Please design the member that closes each end of a carrier's load deck frame.

The frame is 1000 mm wide outside. Its side members are 30 wide and 20 high, with their ends cut at 45°. Two runners, 30 wide, pass underneath, 262 mm either side of the centreline, and carry the frame. A 3 mm deck plate is welded on top.

The worst load comes when an 800 kg pallet is slid on over the end. Half its weight then rests on three skids, 1.3 kN each, one at the centreline and one 350 mm to each side.

Wet soil and fertiliser get everywhere, and loads scrape off any paint. Water must not collect in open ends. 120 a year.

Scraping rules out a coating, so this is stainless 304, passivated after welding. It is sawn from 30 × 20 × 2 box tube, which matches the side members' height and gives the plate a flat seat.

The middle skid bends it most. Between the runners' inner faces the span is 494, so the moment is 1,308 N × 494 / 4 = 162 N m. On 1,050 mm³ that is 154 MPa, against a yield of about 210, without counting the plate. The outer skids stand only 73 mm beyond the runners and bend it less.

Both ends are cut at 45°, 970 long on the centre line and 1000 on the long side. The mitres meet the side members and close both tubes, so no caps are needed.

The model, in OpenSCAD:

```openscad
// End tube.

$fn = 96;

DECK_W = 1000;
// the frame is 30 x 20
TUBE = 30;
TUBE_H = 20;
TUBE_WALL = 2;

module rounded_rectangle(w, h, r) {
    offset(r) square([w - 2 * r, h - 2 * r], center = true);
}

// A tube along x, w across y and h high; length is on its centre line, and a mitre leaves the +y side long.
module box_tube(length, w, h, wall = TUBE_WALL, mitres = [0, 0]) {
    run = [for (mitre = mitres) w * tan(mitre)];

    intersection() {
        rotate([90, 0, 90])
            linear_extrude(length + 4 * w, center = true)
                difference() {
                    rounded_rectangle(w, h, wall + 1);
                    rounded_rectangle(w - 2 * wall, h - 2 * wall, 1);
                }

        // the mitred ends, seen from above
        linear_extrude(2 * h, center = true)
            polygon([
                [-length / 2 + run[0], -w],
                [length / 2 - run[1], -w],
                [length / 2 + run[1], w],
                [-length / 2 - run[0], w]
            ]);
    }
}

box_tube(DECK_W - TUBE, TUBE, TUBE_H, TUBE_WALL, [45, 45]);
```
